- Four of these, one per wall, stiffen the top edge of a 400 mm square sheet box and give its plastic lid something to rest on.
- Measure from the middle of the wall's top edge, on its inner face.
- The wall is held by three M4 screws at 0 and ±135 mm, 28 mm below the top. Their tips stand 5 mm inside the wall's inner face.
- Corner pillars begin at ±162 mm.
- Openings and switches in some walls need everything more than 46 mm below the top kept free.
- The lid lies level with the wall's top edge. It weighs 2.7 kg and carries a light case.
- Dry, indoors. 20 a year.

One stock angle does both jobs: its short leg is the shelf, its long leg backs the wall. The screws sit 28 mm below the top, so the long leg is 40 mm. That leaves 12 mm below the screw line and stays above the 46 mm limit. The shelf is 20 mm wide, enough for a light lid supported on all four sides.

The wall of the angle is 5 mm, so the screws use its full thickness without standing out inside. That is seven turns of M4 thread, and no nuts are needed.

I saw it from 6063-T6 angle and drill and tap the three holes in a jig. At 312 mm it stops 6 mm short of each pillar, so the saw cut needs no accuracy.

CAD program (CadQuery, mm):

```python
"""Upper rail, drawn upside down: the origin is the middle of the wall's top edge on its inner face, Z points down the wall and Y into the box."""

import cadquery as cq

WALL_H = 200
HIGH_ROW = 172
HIGH_SCREWS = (-135, 0, 135)
RAIL_L, RAIL_LEG, RAIL_T, UPPER_RAIL_H = 312, 20, 5, 40


def angle_section(plane, width, height, wall):
    return cq.Workplane(plane).polyline(
        [(0, 0), (width, 0), (width, wall), (wall, wall), (wall, height), (0, height)]
    ).close()


def wall_holes(places, z):
    return [(u, z) for u in places]


UPPER_RAIL_HOLES = wall_holes(HIGH_SCREWS, WALL_H - HIGH_ROW)

angle = (
    angle_section("YZ", RAIL_LEG, UPPER_RAIL_H, RAIL_T)
    .extrude(RAIL_L / 2, both=True)
    .copyWorkplane(cq.Workplane("XZ"))
    .pushPoints(UPPER_RAIL_HOLES)
    .hole(4, RAIL_T)
)

result = angle
```
